- One plate closes each end of a permanent-magnet rotor and gives the balancing machine metal to correct.
- Shaft seat: diameter 17, with a keyway 3 wide whose floor lies 7.2 from the axis.
- Rotor core: diameter 24, 48 long. Its magnets reach diameter 29 and end flush with the core.
- The front plate also bears on a shaft collar of diameter 19.5 and has 2 mm between collar and core.
- The stator bore round it is 30.4.
- Speed: up to 5,000 rpm.
- It must not short the magnets' field at their ends.
- Closed motor, warm and dry.
- 200,000 a year.

Steel would bridge the magnets' ends, so the plate is brass. It is flat, and one press stroke cuts bore and outline together.

The thickness is the 2 mm between collar and core. An outside diameter of 28 covers most of each magnet's end, yet stays 1.2 mm clear of the stator bore and inside the magnets' own diameter.

The plate weighs (28² − 17²) × π/4 × 2 × 0.0085 = 6.6 g, and much of that lies well out from the axis, where a little removed metal corrects most.

The bore is 17.04, which leaves a thin film for adhesive. A tab 2.9 wide reaches to 7.3 from the axis and runs in the keyway, so the plate cannot turn even if the bond fails.

CAD program (FreeCAD, mm):

```python
"""Balance plate."""

import math

import FreeCAD as App
import Part
from FreeCAD import Vector

CORE_SEAT_D, GLUE_PLAY = 17, 0.04
SPLINE_W, SPLINE_FLOOR, TAB_PLAY = 3, 7.2, 0.1
BALANCE_D, BALANCE_T = 28, 2


def keyed_bore(seat):
    """A bore that is bonded on its seat, with a tab that runs in the shaft's long keyway."""
    r = (seat + GLUE_PLAY) / 2
    x = (SPLINE_W - TAB_PLAY) / 2
    y = math.sqrt(r**2 - x**2)
    tip = SPLINE_FLOOR + TAB_PLAY
    right, left = Vector(x, y, 0), Vector(-x, y, 0)
    arc = Part.Arc(left, Vector(0, -r, 0), right).toShape()
    tab = Part.makePolygon([right, Vector(x, tip, 0), Vector(-x, tip, 0), left])
    return Part.Face(Part.Wire([arc] + tab.Edges))


plate = Part.makeCylinder(BALANCE_D / 2, BALANCE_T)
plate = plate.cut(keyed_bore(CORE_SEAT_D).extrude(Vector(0, 0, BALANCE_T)))

result = plate
Part.show(result)
```
